Design the rigid back of a floor scrubber's squeegee. It holds two 3 mm rubber blades, the rear one 700 mm wide over its ends, and leads the water they gather to a suction hose. A moulded core, drawn up from below by two screws, presses the blades against your part's inner walls.

Datum: the hose port's axis, at the top face. A 6 mm carrier plate lies on that face, with a 42 mm slot round the port. The hose's rubber cuff fits a 38 mm spigot and starts 7 mm up. Two M8 clamp bolts pass through 70 mm to each side and 3 mm ahead; two 4.2 mm screws for the core, 150 mm to each side and 15 mm ahead. Two castors swivel within 28 mm of points 108 mm to each side and 76 mm ahead.

The blades are 44 mm high and must stand out 14 mm below. Drag is about 50 N, with knocks at the ends. Always wet. 2,000 a year.

The blades need a long, stiff, curved channel with a spigot on it. Die-casting in A380 gives all of that in one piece, with 3 mm walls and 1 degree of draft, and 2,000 a year carry the die. Powder coating keeps detergent off the metal.

Both walls bow to the rear, so forward travel drives the water toward the port. The rear wall is curved more: the beam is 22 mm deep at its ends and 54 mm in the middle. There, two walls and two blades leave 54 − 12 = 42 mm, enough for the port's 32 mm bore.

It is 652 mm long, and the rear blade runs 24 mm past each end, so rubber meets a wall before metal does. At 33 mm high with a 3 mm roof, it leaves 14 mm of a 44 mm blade free.

The spigot rises 26 mm: 7 mm to clear the carrier and 19 mm for the cuff. The front wall passes the castors with about 15 mm to spare. The underside and ends are open, so the die needs no slides.

CAD program (build123d, mm):

```python
"""Squeegee beam, raised over the floor at z = 0. The brief's datum lies at (0, 381, 73); z points up, and -y ahead."""

import functools
import math
from collections import namedtuple
from build123d import *

WALL = 3.0  # the beam's walls and roof
Z = Vector(0, 0, 1)


def both(points):
    """Points of the left side, and their twins on the right."""
    return [(s * p[0], *p[1:]) for s in (1, -1) for p in points]


SQUEEGEE_RAISED = 26
BEAM_HALF, BEAM_FRONT, BEAM_REAR, BEAM_HIGH, BLADE_OUT = 326, (302, 354), (324, 408), 33, 14  # y of each face at the ends and in the middle
BEAM_Z = SQUEEGEE_RAISED + BLADE_OUT
BEAM_TOP = BEAM_Z + BEAM_HIGH
PORT_Y, PORT = 381, (38, 32, 26)  # for a 38 mm hose
KNOBS = both([(70, 378)])
CORE_SCREWS = both([(150, 366)])
Cover = namedtuple("Cover", "outer room keep windows", defaults=(None, ()))


def block(xs, ys, zs):
    return Solid.make_box(*(abs(b - a) for a, b in (xs, ys, zs)), Plane((min(xs), min(ys), min(zs))))


def peg(at, way, d, length, draft=0.0):
    """A round body from a point along a way; with draft it widens as it goes."""
    plane = Plane(at, z_dir=way)
    if not draft:
        return Solid.make_cylinder(d / 2, length, plane)
    return Solid.make_cone(d / 2, d / 2 + length * math.tan(math.radians(draft)), length, plane)


def beam_arc(face):
    """Radius and centre (y) of the beam's front or rear face."""
    rise = face[1] - face[0]
    radius = (BEAM_HALF**2 + rise**2) / (2 * rise)
    return radius, face[1] - radius


def beam_body(less, half, top, lean=1.0):
    """What lies so far inside the beam's two faces, from under the blades to top; it narrows upward by lean degrees."""
    def outline(z):
        more = less + (z - BEAM_Z - BEAM_HIGH / 2) * math.tan(math.radians(lean))
        end = half - (z - BEAM_Z) * math.tan(math.radians(3))
        arcs = []
        for face, way in ((BEAM_FRONT, 1), (BEAM_REAR, -1)):
            radius, centre = beam_arc(face)
            arcs.append([Vector(way * x, centre + math.sqrt((radius + way * more) ** 2 - x * x), z) for x in (-end, 0, end)])
        return Wire([Edge.make_three_point_arc(*arcs[0]), Edge.make_line(arcs[0][2], arcs[1][0]), Edge.make_three_point_arc(*arcs[1]), Edge.make_line(arcs[1][2], arcs[0][0])])
    return Solid.make_loft([outline(BEAM_Z - 30), outline(top)], True)


@functools.cache
def squeegee_beam():
    port = (0, PORT_Y, BEAM_TOP + PORT[2])
    outer = beam_body(0, BEAM_HALF, BEAM_TOP) + peg(port, -Z, PORT[0] - 0.5, PORT[2] + 1, 1)
    room = beam_body(WALL, BEAM_HALF + 6, BEAM_TOP - WALL) + peg(Vector(port) + Z, -Z, PORT[1] - 0.5, PORT[2] + 8, 1.2)
    windows = [peg((*p, BEAM_TOP - 5), Z, d, 7, 2) for points, d in ((KNOBS, 9), (CORE_SCREWS, 4.5)) for p in points]
    return Cover(outer, room, block((-400, 400), (250, 450), (BEAM_Z, 200)), windows)


cover = squeegee_beam()

with BuildPart() as part:
    add(cover.outer)
    add(cover.room, mode=Mode.SUBTRACT)
    if cover.keep:
        add(cover.keep, mode=Mode.INTERSECT)
    for window in cover.windows:
        add(window, mode=Mode.SUBTRACT)

result = part.part
```
